Three motor leads, each 1.9 mm thick, leave side by side through a housing wall at a pitch of 2 mm. They are already soldered inside when this part is fitted, and get their plug last, once the motor is closed. The part should go on from the side, which saves threading three loose ends through it. It has to close the opening to IP40 and protect the leads from the metal.

The opening is a notch in the housing's end, 10 mm wide and 4.5 mm deep. The wall lies between 29 and 35 mm from the shaft axis. Each side of the notch has a round groove, 3 mm across, centred 31 mm from the axis. The leads' centres lie 2.5 mm above the notch's floor.

The end cap closes the notch. In it sits another grommet, in a notch 9 mm deep, which stands 0.8 mm out of the joint before closing. A cable tie round the leads pulls against our part from inside when someone tugs them. 1,500 a year, in dry rooms.

Sealing comes from squeeze, so the part is rubber, compression moulded in NBR.

It is 10.4 wide for the 10 mm notch and 5.3 high for its 4.5 depth. Like its neighbour it therefore stands 0.8 proud. Closing the cap presses 15.1 mm of rubber into 13.5, about 11 %.

The leads share one flat hole, 6 by 1.9, with round ends. A slit 0.8 wide runs from it to the underside, so the leads slip in sideways. Once the grommet is seated, the notch's floor covers the slit, and the notch's sides and the cap squeeze it shut.

A round rib on each side fills the notch's groove. The ribs carry a tug on the leads into the housing, as the cable tie bears on the inner face. The body is 7 long and ends 1 mm outside the wall, so the leads bend over rubber and not over the metal edge.

CAD program (CadQuery, mm):

```python
"""Phase grommet."""

import cadquery as cq

FRONT_L = 18
HOUSING_L = 62
REAR_Z = FRONT_L + HOUSING_L
PHASES = 3
NOTCH_W, RIB_X, RIB_D = 10, 31, 3
PHASE_NOTCH = 4.5
GROMMET_X, GROMMET_L, GROMMET_GRIP, SLIT_W = 29, 7, 0.4, 0.8
GROMMET_PROUD = 0.8  # closing the motor squeezes the two together by 11 %
PHASE_LEAD_D, PHASE_LANE, PHASE_ROW_Z = 1.9, 2, 78  # 0.75 mm2
PHASE_RIBBON = PHASES * PHASE_LANE
OUTWARD = (False, True, False)
RIBS = [(RIB_X, side * NOTCH_W / 2) for side in (-1, 1)]
depth = PHASE_NOTCH
row = PHASE_ROW_Z - REAR_Z + PHASE_NOTCH
ribbon = PHASE_RIBBON
lead_d = PHASE_LEAD_D

height = depth + GROMMET_PROUD
ribs = cq.Workplane("XY").pushPoints(RIBS).circle(RIB_D / 2).extrude(height)
leads = (
    cq.Workplane("YZ", origin=(GROMMET_X, 0, row))
    .slot2D(ribbon, lead_d)
    .extrude(GROMMET_L)
)
slit = cq.Workplane("XY", origin=(GROMMET_X, 0, 0)).box(
    GROMMET_L, SLIT_W, row, centered=OUTWARD
)

rubber = (
    cq.Workplane("XY", origin=(GROMMET_X, 0, 0))
    .box(GROMMET_L, NOTCH_W + GROMMET_GRIP, height, centered=OUTWARD)
    .union(ribs)
    .cut(leads)
    .cut(slit)
)

result = rubber
```
